Thumb cap for the control sticks of a drone remote. Two per remote make 400,000 a year.

Measured from the stick's pivot, upward:
- The lever is a splined 4 mm shaft that ends at 15 mm. It tilts 25° to every side.
- The stick's body is 14 mm square and ends at 4.5 mm; the cap must clear it at full tilt.
- The remote's face has a round well of 28 mm diameter about the lever, from 2.5 to 8 mm.

The cap must not rub in the well, and at rest should hide the mechanism. The thumb pushes sideways and must not slip. It is fitted last, from outside, with no tool and no screw in view.

A dome centred on the pivot keeps the same gap however it tilts, so the skirt is part of a sphere of 13.4 mm radius in a well of 14 mm. Its thirty fine ribs stand 0.3 mm proud and still clear the wall. The rim lies at 5.5 mm, which is 2.5 mm below the well's edge, and hides the mechanism at rest. At full tilt one side lifts out and leaves a gap, which I accept. Inside, the 12.2 mm radius passes the upper corners of the stick's body, which are at most 10.9 mm from the pivot.

The thumb rests on a knob 12 mm across and 19.5 mm above the pivot, slightly dished, with fifteen short bars for grip.

It is moulded in ABS and hollow, with a socket inside the knob. The socket's bore is 3.92 mm and grips 5 mm of the lever, so the cap is simply pushed on. The mould parts at the rim.

The model, in CadQuery:

```python
"""Stick cap."""

import math
import cadquery as cq

DRAFT = 1.0
STICK_DOME_R = 13.4
STICK_KNOB_D = 12
STICK_RIBS = 30

STICK_SHAFT_D, STICK_SHAFT_TOP = 4, 15


def make_stick_cap():
    """About the stick's pivot."""
    outer, inner, knob, top, rim = STICK_DOME_R, STICK_DOME_R - 1.2, STICK_KNOB_D / 2, 19.5, 5.5

    def polar(r, angle):
        return r * math.cos(angle), r * math.sin(angle)

    low, high = math.atan2(0.6, 2), math.atan2(2, 0.9)
    rib = (
        cq.Workplane("XZ")
        .moveTo(*polar(inner, low))
        .lineTo(*polar(outer + 0.3, low))
        .threePointArc(polar(outer + 0.3, (low + high) / 2), polar(outer + 0.3, high))
        .lineTo(*polar(inner, high))
        .close()
        .extrude(0.45, both=True)
        .val()
    )
    ribs = cq.Workplane("XY").polarArray(0, 0, 360, STICK_RIBS).eachpoint(lambda loc: rib.moved(loc))

    head = (
        cq.Workplane("XZ")
        .polyline([(0, top - 1), (knob - 1.6, top - 0.4), (knob - 0.3, top + 0.3), (knob, outer - 3), (0, outer - 3)])
        .close()
        .revolve(360, (0, 0, 0), (0, 1, 0))
        .edges(">Z")
        .fillet(0.6)
    )

    # grip for the thumb
    grip = (
        cq.Workplane("XY", origin=(0, 0, top - 0.9))
        .polarArray(knob - 1.9, 0, 360, STICK_RIBS // 2)
        .rect(2.4, 0.9)
        .extrude(1.05, taper=3)
    )

    below = cq.Workplane("XY", origin=(0, 0, -outer - 1)).box(40, 40, rim + outer + 1, centered=(True, True, False))

    # inside
    bore = cq.Workplane("XY", origin=(0, 0, rim)).circle(knob - 1.3).extrude(top - 2.2 - rim, taper=DRAFT)
    boss = (
        cq.Workplane("YX", origin=(0, 0, top - 1.8))
        .circle(STICK_SHAFT_D / 2 + 1.2)
        .extrude(top - 1.8 - (STICK_SHAFT_TOP - 5), taper=DRAFT)
    )
    shaft_r, mouth = STICK_SHAFT_D / 2 - 0.04, 0.3
    socket = (
        cq.Workplane("XZ")
        .polyline([
            (0, STICK_SHAFT_TOP - 5),
            (shaft_r + mouth, STICK_SHAFT_TOP - 5),
            (shaft_r, STICK_SHAFT_TOP - 5 + mouth),
            (shaft_r, STICK_SHAFT_TOP),
            (0, STICK_SHAFT_TOP),
        ])
        .close()
        .revolve(360, (0, 0, 0), (0, 1, 0))
    )

    return (
        cq.Workplane("XY")
        .sphere(outer)
        .union(ribs)
        .union(head)
        .union(grip)
        .cut(below)
        .cut(cq.Workplane("XY").sphere(inner))
        .cut(bore)
        .union(boss)
        .cut(socket)
    )


result = make_stick_cap()
```
